This is the body of an electric press cylinder, 300 a year. Heights count from its lower end face; the front plate sits at 500 mm. Each end takes four M8 screws at (±29, ±29), two 4 mm dowels at (-31.5, 19) and (19, -31.5), and a 61.92 mm pilot. A piston with 61.92 mm slide bands runs inside. Its guide key, 9.9 mm wide, sticks out on the +x side and occupies 45 to 100 mm with the rod in; it travels 350 mm, plus 3 mm at either end, and resists 9 N m. Magnetic switches for standard cylinder T-slots sit 13 mm beside the key. Two cover rails need M3 threads on the same side, 22.5 mm off centre, at 56, 176, 296 and 416. A grease nipple waits behind the +y wall at 26. The body carries 10.78 kN in tension, 16.2 kN at peak.

Most of what this body needs runs along its whole length, so an extruded section pays for its die. The 75 mm square brings the bore, the cores of the M8 holes, two T-slots and shallow flutes in one go. About 2,200 mm² remains, and 10.78 kN makes only 5 MPa in it, so 6063-T6 is ample.

The bore is extruded 0.2 mm small and honed to 62 H8, because the bands' play decides how far the tool wanders. Hard anodising protects it from wear, and the outside is painted. Each end is faced square to the bore, with a 1 mm chamfer that closes the split bands as the barrel slides over them.

The key's slot is milled 10 mm wide from 35 to 460, which leaves 7 mm beyond the key at both extremes. A shallow pocket in one T-slot lets the switches drop in part-way along. The grease port is M10 x 1 and takes a plug.

The model, in build123d:

```python
"""Barrel."""

import math
from build123d import *

STROKE = 350
OVERRUN = 3
PITCH = {3: 0.5, 4: 0.7, 5: 0.8, 6: 1.0, 8: 1.25}
CORE = {3: 2.5, 4: 3.3, 5: 4.2, 6: 5.0, 8: 6.8}
TAP_ROOM = 3  # pitches of drilled hole under a thread
DOWEL_ROOM = 6
LEAD_IN = 0.5
HOUSING_H, PLATE_T = 41, 12
PLATE_TOP = HOUSING_H + PLATE_T
BARREL_W, BARREL_L, BARREL_R, BARREL_BORE = 75, 500, 8, 62
FLUTE_AT, FLUTE_W, FLUTE_DEPTH = 19, 10, 1.2
TIE_AT, TIE_THREAD = 29, 24  # four M8 at each end
TIES = [(x, y) for x in (-TIE_AT, TIE_AT) for y in (-TIE_AT, TIE_AT)]
BARREL_DOWELS, BARREL_DOWEL_D = [(-31.5, 19), (19, -31.5)], 4.1  # clock block and front plate
TSLOT_AT, TSLOT_MOUTH, TSLOT_W, TSLOT_DEPTH, TSLOT_LIP = 13, 5, 6.4, 5, 1.5  # T-slot for ISO 15552 cylinder switches
ENTRY_AT, ENTRY_L, ENTRY_W, ENTRY_DEPTH = 220, 34, 7, 2  # where the switches drop into their slot
BORE_LEAD_IN = 1  # closes the split wear bands as the barrel slides over them
PORT_D = 10
FACE = BARREL_W / 2
BLOCK_H = 33
RETAINER_H = 10
REAR_BUFFER_T = 8
BARREL_Z = PLATE_TOP + BLOCK_H
NUT_FLANGE_T = 10
NUT_HOME = BARREL_Z + RETAINER_H + REAR_BUFFER_T + OVERRUN
PORT_AT = NUT_HOME + NUT_FLANGE_T / 2 - BARREL_Z
KEY_W = 10
KEY_L = 55
KEY_AT = 41.5
SLOT_SPARE = 7  # past each buffer, so that the key never meets the slot's end
PISTON_HOME = NUT_HOME + NUT_FLANGE_T
SLOT_L = KEY_L + STROKE + 2 * (OVERRUN + SLOT_SPARE)
SLOT_AT = PISTON_HOME + KEY_AT + STROKE / 2 - BARREL_Z
COVER_MID = 322
RAIL_SCREWS, RAIL_SCREW_Y, RAIL_THREAD = (-180, -60, 60, 180), 22.5, 7.5  # M3


def holes(points, d, start, depth, plane=Plane.XY):
    """Holes from the level start, depth along the plane's normal."""
    with Locations(*[plane.location * Pos(x, y, start + depth / 2) for x, y in points]):
        Cylinder(d / 2, abs(depth), mode=Mode.SUBTRACT)


def tapped_holes(points, size, start, depth, plane=Plane.XY):
    holes(points, size, start, depth, plane)
    holes(points, CORE[size], start, depth + math.copysign(TAP_ROOM * PITCH[size], depth), plane)


def lead_in(d, z, way, y=0, size=LEAD_IN):
    """Chamfer on the mouth of a bore that runs from z up (1) or down (-1)."""
    wide, narrow = d / 2 + size, d / 2 - size
    with Locations((0, y, z + way * size)):
        Cone(*(wide, narrow)[::way], 2 * size, mode=Mode.SUBTRACT)


def barrel_section(bore=BARREL_BORE):
    with BuildSketch() as section:
        RectangleRounded(BARREL_W, BARREL_W, BARREL_R)
        Circle(bore / 2, mode=Mode.SUBTRACT)
        with Locations(*TIES):
            Circle(CORE[8] / 2, mode=Mode.SUBTRACT)
        with Locations(*[Rot(0, 0, side) * Pos(x, FACE) for side in (0, 90, 180) for x in (-FLUTE_AT, FLUTE_AT)]):
            Trapezoid(FLUTE_W, FLUTE_DEPTH, 45, rotation=180, align=(Align.CENTER, Align.MIN), mode=Mode.SUBTRACT)
        with Locations((FACE, -TSLOT_AT), (FACE, TSLOT_AT)):
            Rectangle(2 * TSLOT_LIP, TSLOT_MOUTH, mode=Mode.SUBTRACT)
            with Locations((-(TSLOT_DEPTH + TSLOT_LIP) / 2, 0)):
                RectangleRounded(TSLOT_DEPTH - TSLOT_LIP, TSLOT_W, 0.4, mode=Mode.SUBTRACT)
    return section.sketch


def rail_holes():
    return [(y, COVER_MID + z - BARREL_Z) for y in (-RAIL_SCREW_Y, RAIL_SCREW_Y) for z in RAIL_SCREWS]


with BuildPart() as barrel:
    extrude(barrel_section(), BARREL_L)
    # The slot in which the guide key runs
    with BuildSketch(Plane.YZ):
        with Locations((0, SLOT_AT)):
            SlotOverall(SLOT_L, KEY_W, rotation=90)
    extrude(amount=FACE, mode=Mode.SUBTRACT)
    with BuildSketch(Plane.YZ.offset(FACE)):
        with Locations((TSLOT_AT, ENTRY_AT)):
            SlotOverall(ENTRY_L, ENTRY_W, rotation=90)
    extrude(amount=-ENTRY_DEPTH, mode=Mode.SUBTRACT)
    for end, way in ((0, 1), (BARREL_L, -1)):
        holes(TIES, 8, end, way * TIE_THREAD)
        holes(BARREL_DOWELS, BARREL_DOWEL_D, end, way * DOWEL_ROOM)
        lead_in(BARREL_BORE, end, way, size=BORE_LEAD_IN)
    tapped_holes(rail_holes(), 3, FACE, -RAIL_THREAD, Plane.YZ)
    holes([(0, PORT_AT)], PORT_D, 0, -FACE, Plane.XZ)

result = barrel.part
```
